The wrist of an industrial arm swings in a fork. A gear carries it on one side; this piece carries it on the other, and a small drive shaft runs through it into the wrist's grease-filled gear room. Sizes count outward from the wrist's centre.

- Wrist: 38 mm H7 bore, seat face at 26 mm, four M3 threads on 46 mm, in a 55 mm recess whose rim is at 32 mm. Round the bore's mouth, a recess 41 mm across and 0.8 mm deep in the seat face holds a 38 × 1 mm O-ring.
- Fork bearing: 25 × 37 × 7 mm, from 36 mm. Its inner ring turns with the wrist and must be tight.
- Drive shaft: two 8 × 16 × 5 mm bearings, at 20–25 and 40–45 mm, with a 10 mm shoulder between them.
- Seal: 10 × 14 × 3 mm, at 26–29 mm, to keep the grease in.
- Load at the fork bearing: up to 900 N.
- 1,200 a year.

Bearings inside and outside set nearly every diameter, and at the tip they leave a wall of only 4.5 mm between two pressed rings. That calls for steel: C45, turned from bar and blackened.

A 37.96 mm spigot centres the piece in the wrist. The 54 mm flange is 6 mm thick and ends level with the recess's rim. Its flat underside presses on the wrist's O-ring, which keeps grease from getting out past the spigot. Its four screw heads are sunk 3 mm, so nothing stands out toward the fork.

Outside, a 28 mm collar gives the fork bearing a 1.5 mm shoulder at 36 mm. The seat beyond is 25.01 mm, tight in the inner ring. At 900 N the collar's root sees about 3 MPa, so the bearings, not the stress, decide its size.

Inside, both bearing seats are 15.99 mm with 1 mm shoulders. The seal has a 14 mm seat, stopped by a 12 mm bore that clears the shaft by 1 mm.

The model, in FreeCAD:

```python
"""Trunnion."""

import math
import FreeCAD as App
import Part
from FreeCAD import Vector


def polar(r, angle):
    return r * math.cos(math.radians(angle)), r * math.sin(math.radians(angle))


def ring(pcd, count, start=0):
    return [polar(pcd / 2, start + 360 * k / count) for k in range(count)]


CLEAR = {2: 2.4, 3: 3.4, 4: 4.5, 5: 5.5, 6: 6.6}
FIT = 0.04  # a pilot is this much under its seat
TIGHT = 0.01  # interference of a bearing's fast ring, and play of its floating one
LEAD_IN = 0.5
SMALL_SHOULDER = 10
CROSS_SEAL, CROSS_SEAL_Y = (SMALL_SHOULDER, 14, 3), 26
TRUNNION_SPIGOT, TRUNNION_FLANGE, TRUNNION_Y, TRUNNION_SCREWS = 38, 54, (20, 26, 32, 45), ring(46, 4, 45)
FORK_BEARING, FORK_BEARING_Y, CROSS_BEARING = (25, 37, 7), 36, (8, 16, 5)  # 6805 and 688


def turned(profile):
    """Revolves corners (radius, height) about the z axis."""
    points = [Vector(r, 0, z) for r, z in profile]
    face = Part.Face(Part.makePolygon(points + points[:1]))
    return face.revolve(Vector(0, 0, 0), Vector(0, 0, 1), 360)


def stepped(steps, start, bore=False):
    """Corners of a row of (diameter, z of its end), with a lead-in at both ends."""
    points, z = [], start
    for d, end in steps:
        points += [(d, z), (d, end)]
        z = end
    less = 2 * LEAD_IN * (-1 if bore else 1)
    (d0, z0), (d1, z1) = points[0], points[-1]
    return [(d0 - less, z0), (d0, z0 + LEAD_IN), *points[1:-1], (d1, z1 - LEAD_IN), (d1 - less, z1)]


CROSS_SHOULDERS = (TRUNNION_Y[0] + CROSS_BEARING[2], TRUNNION_Y[3] - CROSS_BEARING[2])
outside = stepped([(TRUNNION_SPIGOT - FIT, TRUNNION_Y[1]), (TRUNNION_FLANGE, TRUNNION_Y[2]),
                   (FORK_BEARING[0] + 3, FORK_BEARING_Y), (FORK_BEARING[0] + TIGHT, TRUNNION_Y[3])], TRUNNION_Y[0])
inside = stepped([(CROSS_BEARING[1] - TIGHT, CROSS_SHOULDERS[0]), (CROSS_SEAL[1], CROSS_SEAL_Y + CROSS_SEAL[2]),
                  (CROSS_SEAL[1] - 2, CROSS_SHOULDERS[1] - 2), (CROSS_BEARING[1] - 2, CROSS_SHOULDERS[1]),
                  (CROSS_BEARING[1] - TIGHT, TRUNNION_Y[3])], TRUNNION_Y[0], True)

piece = turned([(d / 2, z) for d, z in outside + inside[::-1]])
for x, y in TRUNNION_SCREWS:
    # screw heads
    piece = piece.cut(Part.makeCylinder(6 / 2, 3, Vector(x, y, TRUNNION_Y[2] - 3)))
    # screws
    piece = piece.cut(Part.makeCylinder(CLEAR[3] / 2, TRUNNION_Y[2] - TRUNNION_Y[1], Vector(x, y, TRUNNION_Y[1])))

result = piece
Part.show(result)
```
